The steering gear of a field robot sits between two end plates, open above, below and at its far end. Stones and wet grass from the wheels must stay out.

- End plates: 20 mm thick, 96 mm high, 212 mm long, with their outer faces 186 mm apart. They stand against a flat chassis bulkhead, and their corners at the far end are rounded to 4 mm.
- Each plate has M6 threads in the middle of its upper and lower edges, 29.5, 71.5 and 119.5 mm from the bulkhead.
- Moving parts stay within the plates' outline.
- The gear must be reachable from above or below without dismantling the rest.
- Two frame rails run lengthwise over the front gear's upper threads, 21 mm above the plates. Under the rear gear lies a floor, 45 mm below the plates.
- Two gears in each robot, two robots a year. Keep the number of different parts low.

Three open sides can be closed by two identical covers if each takes one long side and half of the far end. That makes an L with a single fold, and one cover comes off without the other. The front gear is opened from below, since the rails leave only 18 mm over its upper cover, too little for the short arm of a common 4 mm hex key. The rear gear is opened from above.

The flat face is 186 mm wide, flush with the end plates' outer faces, and stops 0.5 mm short of the bulkhead. The lip reaches 47.75 mm down the plates' ends, so two lips meet with a gap of 0.5 mm at mid-height.

I use 3 mm 5052-H32 sheet. It resists corrosion and folds cleanly at an inside radius equal to its thickness. The blank is laser-cut with its six 6.6 mm holes, three over each end plate, and then folded once.

The holes mirror about the middle, so a cover turned over fits the other side.

CAD program (CadQuery, mm):

```python
"""Steering hood. Two of them close the gear. It lies on the end plates' edges, at z = HOOD_T, and its lip folds over their ends.

x = 0 is the axis of the steering's centre link, and the bulkhead stands at x = 31.5. The lip points up, as on the lower cover."""

import math
import cadquery as cq

LOCK = 22  # to the hard stops
STEERING_ARM = 120
BULKHEAD_X, BULKHEAD_T = 80, 6  # inner faces from the axle
LINK_X = -117.5
LINK_STROKE = round(STEERING_ARM * math.sin(math.radians(LOCK)))
YOKE_T = 56
GEAR_HALF = LINK_STROKE + YOKE_T / 2
GEAR_PLATE_T, GEAR_H, GEAR_L = 20, 96, 212
GEAR_BACK = -BULKHEAD_X - BULKHEAD_T - LINK_X  # from the link to the bulkhead
HOOD_T, HOOD_SCREW_X = 3, (2, -40, -88)
CLEARANCE = {3: 3.4, 4: 4.5, 5: 5.5, 6: 6.6, 8: 9, 10: 11}

HOOD_HOLES = [(x, s * (GEAR_HALF + GEAR_PLATE_T / 2)) for s in (1, -1) for x in HOOD_SCREW_X]
GEAR_OUT = GEAR_HALF + GEAR_PLATE_T

end = GEAR_BACK - GEAR_L + HOOD_T
lip = GEAR_H / 2 - HOOD_T - 0.25  # straight length above the bend

hood = (
    cq.Workplane("XZ")
    .moveTo(GEAR_BACK - 0.5, 0)
    .lineTo(end, 0)
    .tangentArcPoint((-2 * HOOD_T, 2 * HOOD_T))
    .line(0, lip)
    .line(HOOD_T, 0)
    .line(0, -lip)
    .tangentArcPoint((HOOD_T, -HOOD_T))
    .lineTo(GEAR_BACK - 0.5, HOOD_T)
    .close()
    .extrude(GEAR_OUT, both=True)
    .copyWorkplane(cq.Workplane("XY", origin=(0, 0, HOOD_T)))
    .pushPoints(HOOD_HOLES)
    .hole(CLEARANCE[6])
)

result = hood
```
